A grapple's main pin is 24.96 mm in diameter and carries both the cylinder's base and the wide jaw. One boss on each side of the frame holds the pin's bushes. Measure y along the pin from the grapple's middle.

- Frame cheek: y = 39 to 45, with a 40.3 mm hole.
- Cylinder eye, swinging: ends at y = 33.
- Jaw's thrust face: y = 84.
- A moving link passes at y = 64 to 72, as near as 26.8 mm to the axis.
- Bushes: one plain, 25 × 28 × 25; one flanged, 25 × 28 × 21.5, with a 35 × 1.5 flange towards the jaw.
- A grease nipple with 5.5 mm of R1/8 thread points up, over the flanged bush.

The jaw loads the outer bush with 21 kN and the cylinder the inner one with 17 kN. Muddy outdoor work; 400 a year.

Most of the load sits well outside the cheek, so this is a short cantilever. It is turned from S355 and welded in, and its 28 mm seat is bored after welding.

It runs from y = 34 to 82. That leaves 1 mm to the cylinder eye and, with the bush's flange on, 0.5 mm of float to the jaw. An 11 mm long, 40 mm spigot passes through the cheek, and a shoulder to 45 mm rests on the cheek's outer face. At 45 mm the boss clears the link by 4.3 mm.

The outer bush's middle is 27 mm from the cheek's face: 21 kN × 27 mm ÷ 4,775 mm³ = 119 MPa in the spigot, whose wall is 6 mm.

The nipple's spot face lies 21 mm from the axis, so 7 mm of wall takes the 5.5 mm thread. It sits 38 mm from the inner end, over the middle of the flanged bush's seat.

The part in CadQuery (millimetres):

```python
"""Frame boss. Z runs outward along the pin from the boss's inner end, at y = 34; +X points up, to the nipple."""

import cadquery as cq

PLATE = 6
FRAME_W = 90
WIDE_W = 200
WIDE_IN = WIDE_W - 2 * PLATE
FLOAT = 0.5  # end float at each thrust face
EDGE = 0.5  # broken edges
LEAD = 1  # lead-in chamfers
DOUBLER_T = 10
DOUBLER_IN = WIDE_IN - 2 * DOUBLER_T
BUSH_D = 28
BUSH_FLANGE_T = 1.5
FLANGED_BUSH_L = 21.5
FLANGED_SEAT_L = FLANGED_BUSH_L - BUSH_FLANGE_T
BOSS_D = 45
SPIGOT_D = 40  # where the boss passes the frame cheek
BASE_EYE_L = 66
BOSS_IN = BASE_EYE_L / 2 + 2 * FLOAT  # y of the frame boss's inner end
BOSS_OUT = DOUBLER_IN / 2 - FLOAT - BUSH_FLANGE_T
BOSS_L = BOSS_OUT - BOSS_IN
BOSS_SPIGOT = FRAME_W / 2 - BOSS_IN
BOSS_NIPPLE_Y = BOSS_OUT - FLANGED_SEAT_L / 2  # over the outer bush
NIPPLE_D = 9.728
NIPPLE_SEAT, NIPPLE_SPOT = 21, 16  # the spot face: from the tube's axis, across


def section(points):
    """Half the section of a round piece through points (diameter, z), to be revolved about Z."""
    return cq.Workplane("XZ").polyline([(d / 2, z) for d, z in points]).close()


def land(d, start, end, first=EDGE, last=EDGE):
    """A stretch of one diameter with a chamfer at each end; negative chamfers open a bore."""
    opening = [(d - 2 * first, start), (d, start + abs(first))] if first else [(d, start)]
    closing = [(d, end - abs(last)), (d - 2 * last, end)] if last else [(d, end)]
    return opening + closing


def bush_seat(start, end):
    return land(BUSH_D, start, end, -LEAD, -LEAD)[::-1]


def grease_point(z):
    """Spot face and tapped hole for a nipple, on a tube's +X side."""
    seat = cq.Workplane("YZ", origin=(NIPPLE_SEAT, 0, z))
    spot_face = seat.circle(NIPPLE_SPOT / 2).extrude(BOSS_D / 2)
    hole = seat.circle(NIPPLE_D / 2).extrude(NIPPLE_SEAT, both=True)
    return spot_face.union(hole)


FRAME_BOSS_OUTSIDE = land(SPIGOT_D, 0, BOSS_SPIGOT, LEAD, 0) + land(BOSS_D, BOSS_SPIGOT, BOSS_L, 0, EDGE)

result = (
    section(FRAME_BOSS_OUTSIDE + bush_seat(0, BOSS_L))
    .revolve(360, (0, 0), (0, 1))
    .cut(grease_point(BOSS_NIPPLE_Y - BOSS_IN))
)
```
